The right side of an outdoor robot's chassis needs a straight member, 525 mm long outside and 20 mm square, that meets equal front and rear members at square corners and a cross member centred 302 mm from its front end. Measured from that end, a drive unit hangs below it on M5 bolts at 62 and 182 mm, which together push up with as much as 470 N. Its outer face takes panel parts, each with a thread for a thin wall: sockets M8 at 326 and 411 mm, fuse holders M12 with 16 mm round nuts at 349 and 434 mm, and toggles M6 with 12.7 x 6.9 mm cases at 374 and 459 mm. All are wired from the inner side, and rain may get in. Two are made a year.

The panel parts need a thin wall in front and access behind, so a hollow section suits: 6063-T6 tube, 20 x 20 x 1.5, sawn with 45 degree mitres and drilled in a jig.

Between front and cross members the drive's push bends the rail most at the 182 mm bolt: 180 N x 120 mm = 21.6 N m. With its holes the tube has a section modulus of about 420 mm³ there, so the stress is 51 MPa.

Each bolt has a 6 mm hole in the upper wall and 9.2 mm in the lower, where a sleeve goes in to keep the tube from being crushed. Panel holes are 0.2 mm over their threads. Behind them the inner wall has 14 mm holes for the sockets' nuts and 16.5 mm for fuse nuts and toggle cases.

Three 6 mm drains in the lower wall, at 21, 287 and 497 mm, let rain out on both sides of the switchgear. There are also a 10 mm vent and three 2.5 mm rivet holes.

The model, in build123d:

```python
"""Right rail.

The origin is in the middle of the tube, 262.5 mm from its front end, which lies at -x; the outer face is at +y and the upper one at +z.
The places named X or XS are measured from the wheels' axle, 117 mm behind the front end.
"""

from build123d import *

SIDES = (-1, 1)
UP = (Align.CENTER, Align.CENTER, Align.MIN)
LOOSE = 1  # more on a hole whose place a welded, rolled or folded piece sets
TUBE, TUBE_WALL = 20, 1.5
FRAME_FRONT, FRAME_REAR, FRAME_HALF = -117, 408, 165
FRAME_X, FRAME_L = (FRAME_FRONT + FRAME_REAR) / 2, FRAME_REAR - FRAME_FRONT
FRONT_X = FRAME_FRONT + TUBE / 2
CROSS_X = 185
SLEEVE_D = {5: 9, 6: 10, 8: 12}
SLEEVE_PLAY = 0.2
LONGERON_X, LONGERON_L = (FRONT_X + CROSS_X) / 2, CROSS_X - FRONT_X - TUBE
VENT_X, VENT_D = -87, 10
RAIL_DRAIN_XS, RAIL_DRAIN_D = (-96, 170, 380), 6  # rain that enters a side rail leaves it ahead of the switchgear or behind it
RAIL_RIVET_HOLE = 2.5
TOP_RIVET_XS = (-68, 222)
SIDE_RIVET_X = -103
LAMP_YS, LAMP_D = (-128, -112, 112, 128), 8
TOGGLE_XS, FUSE_XS, SOCKET_XS = (257, 342), (232, 317), (209, 294)  # on the right rail: drives, then electronics
TOGGLE_D, FUSE_D, SOCKET_D, PANEL_PLAY = 6, 12, 8, 0.2
SMALL_WAY, LARGE_WAY = 14, 16.5  # through the inner wall, for a nut with its tube or peg spanner, or a toggle's case
COVER_SCREW_Y = 105
BOX_BOLT_XS = (-55, 65)
TAIL_BOLT_Y = 52
BLOCK_BOLT_Y = 15
SONAR_BOLTS = [(FRONT_X, s * BLOCK_BOLT_Y) for s in SIDES]


def down_hole(x, d):
    return (x, 0, TUBE / 2), (0, 0, -1), d


def side_hole(x, d, side):
    return (x, side * TUBE / 2, 0), (0, -side, 0), d


def up_hole(x, d):
    return (x, 0, -TUBE / 2), (0, 0, 1), d


def bolt_holes(xs, bolt):
    """The bolt's hole in the upper wall, and its sleeve's in the lower."""
    return [hole for x in xs for hole in (down_hole(x, bolt + LOOSE), up_hole(x, SLEEVE_D[bolt] + SLEEVE_PLAY))]


def panel_holes(xs, d, way):
    """A panel part's hole in the outer wall, and the way to its back in the inner."""
    return [hole for x in xs for hole in (side_hole(x, d + PANEL_PLAY, 1), side_hole(x, way, -1))]


RAIL_HOLES = [*bolt_holes([x - FRAME_X for x in BOX_BOLT_XS], 5), down_hole(VENT_X - FRAME_X, VENT_D), *(up_hole(x - FRAME_X, RAIL_DRAIN_D) for x in RAIL_DRAIN_XS)]
RIVET_HOLES = [*(down_hole(x - FRAME_X, RAIL_RIVET_HOLE) for x in TOP_RIVET_XS), side_hole(SIDE_RIVET_X - FRAME_X, RAIL_RIVET_HOLE, 1)]
PANEL_HOLES = [hole for xs, d, way in ((SOCKET_XS, SOCKET_D, SMALL_WAY), (FUSE_XS, FUSE_D, LARGE_WAY), (TOGGLE_XS, TOGGLE_D, LARGE_WAY))
               for hole in panel_holes([x - FRAME_X for x in xs], d, way)]
TAIL_HOLES = bolt_holes([s * TAIL_BOLT_Y for s in SIDES], 6)
TUBES = {  # length, the side to which the mitres open (0: square ends), holes
    "left rail": (FRAME_L, -1, RAIL_HOLES),
    "right rail": (FRAME_L, 1, RAIL_HOLES + PANEL_HOLES + RIVET_HOLES),
    "front rail": (2 * FRAME_HALF, 1, [*panel_holes(LAMP_YS, LAMP_D, SMALL_WAY), *bolt_holes([y for _, y in SONAR_BOLTS], 5)]),
    "rear rail": (2 * FRAME_HALF, 1, TAIL_HOLES + bolt_holes([-COVER_SCREW_Y], 5)),
    "cross member": (2 * (FRAME_HALF - TUBE), 0, TAIL_HOLES + bolt_holes([COVER_SCREW_Y], 5)),
    "longeron": (LONGERON_L, 0, bolt_holes([x - LONGERON_X for x in BOX_BOLT_XS], 5)),
}


def frame_tube(length, mitre, holes):
    with BuildPart() as tube:
        with BuildSketch(Plane.YZ):
            Rectangle(TUBE, TUBE)
            Rectangle(TUBE - 2 * TUBE_WALL, TUBE - 2 * TUBE_WALL, mode=Mode.SUBTRACT)
        extrude(amount=length / 2, both=True)
        if mitre:
            for end in SIDES:
                split(bisect_by=Plane(origin=(end * (length - TUBE) / 2, 0, 0), z_dir=(-end, mitre, 0)))
        for at, way, d in holes:
            with Locations(Plane(origin=at, z_dir=way)):
                Cylinder(d / 2, TUBE / 2, align=UP, mode=Mode.SUBTRACT)
    return tube.part


result = frame_tube(*TUBES['right rail'])
```
